This housing half closes a small gearbox on the wheel side. All sizes are in mm from the output axis (z), with the far face of the gearbox at z = 0 and the motor toward -x.

1. It meets its partner at z = 9.4. The partner has 1.6 pegs, 2 high, at (8.7, ±8.5) and (-7.5, ±9.2), and pilot holes for 2 mm tapping screws, 12 long, at (-23.1, ±5).
2. Two M3 screws pass right through at (-20.5, ±8.75).
3. The output shaft leaves at (0, 0), 5.8 across, and presses sideways with up to 106 N when someone leans on the car.
4. A 1.5 steel pin at (-11.25, 0) ends at z = 19.3. The gear on it ends at z = 17.4, with a gate mark round its bore.
5. A turning coupling, 8.6 across, begins at z = 19.6 on the shaft.
6. The motor is 20.2 across and 15.1 over flats. Its front is at x = -26.3 and its axis at z = 9.4. A boss on that front, 6.2 across and 1.8 long, points into the gearbox. A strap with windows 6 wide pulls at x = -31.1.
7. 20,000 a year, from moulds that open straight.

The outer face stands at z = 18.8, with a 1.3 mm wall. That is too thin for the two things that must be held there, so the wall grows outward locally.

Round the shaft a ring adds 0.5 mm and still clears the coupling by 0.3 mm. The bore then bears over about 1.5 mm: 106 / (5.8 x 1.5) = 12 MPa during a lean, far less when driving. It is the housing's wear point. Over the pin a closed boss rises 1.8 mm, so the pin is trapped. A recess 0.5 mm deep inside it lets the gear's gate mark turn freely.

The part is moulded in ABS, with all rooms open to the parting face. Screw heads sink to z = 15.6, which leaves 5.8 mm of a 12 mm screw to bite in the partner. Sockets take the pegs. Half the motor's cradle and a ramped strap hook complete it.

The posts round the two tapping screws are cut back to 6.3 across round the motor's axis, as far as x = -24.3. Left round, they would stand 2.94 mm from that axis at x = -24.5 and bite 0.16 mm into the motor's boss, which has a radius of 3.1. The cut clears the boss by 0.05 mm all round and by 0.2 mm at its end, and leaves 1 mm of wall beside the screw's hole. The partner's posts need the same cut, which is asked of its designer.

The model, in CadQuery:

```python
"""Outer shell. The half toward the wheel, with the screw heads."""

import math
import cadquery as cq

M3_HOLE = 3.2
LEAD_IN = 0.3
BOX_T, BOX_W, BOX_NOSE, BOX_BACK, BOX_WALL, BOX_CORNER = 18.8, 22.5, 11.4, -26.3, 1.3, 4
SPLIT = BOX_T / 2
CRADLE_END, CRADLE_T, BULKHEAD = -37.3, 17.4, 1.5
LUG, LUG_END, LUG_HOLE_X, LUG_HOLE = (5.4, 2.8), 16.3, 13.8, 2.6
MOUNT_X, MOUNT_PITCH = -20.5, 17.5
BOX_SCREW = 2
BOX_SCREW_AT = (-23.1, 5)
BOX_SCREW_SEAT = 15.6
BOX_PEG, BOX_PEGS = 1.6, [(8.7, 8.5), (-7.5, 9.2)]
HOOK_X = -31.4
HOOK_L = 2.2
HOOK_W = 5
HOOK_H = 1.5
SHAFT_D = 5.4
OUTER_JOURNAL, JOURNAL_DRAFT = 5.8, 0.55
MODULE = 0.5
FIRST = (11, 34, 0.5, 0.9, 1.2)
JOURNAL_PLAY = 0.15
PIN_X = -MODULE * (FIRST[0] + FIRST[1]) / 2
GEAR_PIN, GEAR_PIN_L, GEAR_PIN_Z = 1.5, 18, 1.3
END_PLAY = 0.1
SCAR_D, SCAR_ROOM = 3.2, 0.5  # each gear's ring gate leaves a scar on one end, which turns in so much more room
CAN_D = 20.2
CAN_FLATS = 15.1
FRONT_BOSS, BOSS_L = 6.2, 1.8
DRAFT = 1


def lean(height, angle=DRAFT):
    """What a drafted wall gives way over this height."""
    return abs(height) * math.tan(math.radians(angle))


def post(diameter, start, end, at=(0, 0), draft=DRAFT):
    """A drafted boss or core pin along z, of this diameter at its start and slimmer at its end."""
    way = cq.Vector(0, 0, 1 if end > start else -1)
    return cq.Solid.makeCone(
        diameter / 2, diameter / 2 - lean(end - start, draft), abs(end - start), cq.Vector(*at, start), way
    )


def lead_in(diameter, z, way, at=(0, 0), size=LEAD_IN):
    """The chamfer at the mouth of a bore that runs up (1) or down (-1) from this height."""
    return post(diameter + 2 * size, z, z + way * (size + 0.1), at, 45)


def double_d(diameter, flats):
    """A circle with two flats, which lie across y."""
    return cq.Sketch().circle(diameter / 2).rect(diameter + 1, flats, mode="i")


def across(points):
    """The points, and their mirror images across y = 0."""
    return [(x, side * y) for x, y in points for side in (1, -1)]


def box_outline(inset, back):
    nose, side, corner = BOX_NOSE - inset, BOX_W / 2 - inset, BOX_CORNER - inset
    return (
        cq.Workplane("XY")
        .moveTo(back, -side)
        .lineTo(nose - corner, -side)
        .tangentArcPoint((nose, corner - side), relative=False)
        .lineTo(nose, side - corner)
        .tangentArcPoint((nose - corner, side), relative=False)
        .lineTo(back, side)
        .close()
    )


def drafted(outline, height):
    """The outline raised with drafted walls and trimmed level at this height."""
    slab = cq.Workplane("XY").box(200, 200, height, centered=(True, True, False))
    return outline.extrude(height + 1, taper=DRAFT).intersect(slab)


def boss_room(length):
    """Room for the motor's front boss, this long, centred on the back of the box."""
    return (
        cq.Workplane("YZ", origin=(BOX_BACK, 0, 0))
        .circle((FRONT_BOSS + 0.1) / 2)
        .extrude(length / 2, both=True)
    )


def shell_rooms():
    """The gear room and the motor's bed of a shell half that stands on its parting face."""
    room = drafted(box_outline(BOX_WALL, BOX_BACK + BULKHEAD), SPLIT - BOX_WALL)
    room = room.faces(">Z").edges().fillet(0.4)
    end_wall = [(BOX_BACK - (z - CAN_FLATS / 2) * lean(1), z) for z in (-CAN_D / 2, CAN_D / 2)]
    bed_side = (
        cq.Workplane("XZ")
        .polyline([(CRADLE_END - 2, -CAN_D / 2), *end_wall, (CRADLE_END - 2, CAN_D / 2)])
        .close()
        .extrude(CAN_D, both=True)
    )
    bed = (
        cq.Workplane("YZ", origin=(CRADLE_END - 1, 0, 0))
        .placeSketch(double_d(CAN_D + 0.1, CAN_FLATS + 0.1))
        .extrude(BOX_BACK - CRADLE_END + 2)
        .intersect(bed_side)
    )
    return room.union(bed).union(boss_room(4 * BULKHEAD))


def shell_half():
    """What both halves share, standing on the parting face: gear room, motor cradle, strap hook, lug and bosses."""
    floor = SPLIT - BOX_WALL
    half = drafted(box_outline(0, BOX_BACK), SPLIT).faces(">Z").edges().fillet(0.5)
    cradle = (
        cq.Workplane("YZ", origin=(BOX_BACK + 0.5, 0, 0))
        .placeSketch(double_d(BOX_W - 0.1, CRADLE_T).push([(0, BOX_T / 2)]).rect(BOX_W, BOX_T, mode="i").reset())
        .extrude(CRADLE_END - BOX_BACK - 0.5)
    )
    cradle_draft = (
        cq.Workplane("XZ")
        .polyline([
            (CRADLE_END, 0),
            (CRADLE_END + lean(SPLIT), SPLIT),
            (CRADLE_END - 1, SPLIT),
            (CRADLE_END - 1, 0),
        ])
        .close()
        .extrude(BOX_W, both=True)
    )
    # the hook has a ramp toward the motor
    seat = CRADLE_T / 2
    hook = (
        cq.Workplane("XZ")
        .polyline([
            (HOOK_X, seat),
            (HOOK_X, seat + HOOK_H),
            (HOOK_X - 0.8, seat + HOOK_H),
            (HOOK_X - HOOK_L, seat),
        ])
        .close()
        .extrude(HOOK_W / 2, both=True)
    )
    lug_hole = cq.Workplane("XY", origin=(LUG_HOLE_X, 0, -1)).circle(LUG_HOLE / 2).extrude(LUG[1] + 1)
    lug = (
        cq.Workplane("XY", origin=(LUG_END - 3, 0, 0))
        .box(6, LUG[0], LUG[1] / 2, centered=(True, True, False))
        .edges("|Z")
        .fillet(0.6)
        .cut(lug_hole)
    )
    half = half.union(cradle).cut(cradle_draft).union(hook).union(lug).cut(shell_rooms())

    inside = box_outline(BOX_WALL / 2, BOX_BACK + BULKHEAD / 2).extrude(SPLIT)
    for at in across([(MOUNT_X, MOUNT_PITCH / 2)]):
        half = half.union(inside.intersect(post(M3_HOLE + 2.4, floor + 0.2, 0, at)))
    for at in across([BOX_SCREW_AT]):
        half = half.union(inside.intersect(post(6.4, floor + 0.2, 0, at, 5)))
    half = half.cut(boss_room(2 * (BOSS_L + 0.2)))  # these posts make way for the motor's boss
    for at in across([(MOUNT_X, MOUNT_PITCH / 2)]):
        half = half.cut(post(M3_HOLE + 0.1, 0, SPLIT, at, 0.6))
    return half


shell = (
    shell_half()
    .translate((0, 0, SPLIT))
    .union(post(4.2, BOX_T, BOX_T + 1.8, (PIN_X, 0), 3))
    .union(post(SHAFT_D + 2.6, BOX_T, BOX_T + 0.5, draft=10))
)
pin_hole = (
    cq.Workplane("XY", origin=(PIN_X, 0, GEAR_PIN_Z + GEAR_PIN_L + END_PLAY))
    .circle((GEAR_PIN + 0.05) / 2)
    .extrude(-3)
)
shell = (
    shell.cut(pin_hole)
    .cut(post(OUTER_JOURNAL + JOURNAL_PLAY, BOX_T - BOX_WALL - END_PLAY, BOX_T + 1, draft=JOURNAL_DRAFT))
    .cut(lead_in(OUTER_JOURNAL + JOURNAL_PLAY, BOX_T - BOX_WALL, 1))
    .cut(lead_in(GEAR_PIN + 0.05, BOX_T - BOX_WALL + SCAR_ROOM, 1, (PIN_X, 0)))
    .cut(post(SCAR_D, BOX_T - BOX_WALL, BOX_T - BOX_WALL + SCAR_ROOM, (PIN_X, 0), 5))
)
for at in across(BOX_PEGS):
    shell = shell.union(post(BOX_PEG + 2.2, BOX_T - BOX_WALL + 0.2, SPLIT, at))
    shell = shell.cut(post(BOX_PEG + 0.1, SPLIT, BOX_T - BOX_WALL, at, 0.6))
for at in across([BOX_SCREW_AT]):
    shell = shell.cut(post(BOX_SCREW + 0.3, SPLIT, BOX_SCREW_SEAT, at, 0.5))
    shell = shell.cut(post(4, BOX_T, BOX_SCREW_SEAT, at, 0.5))

result = shell
```
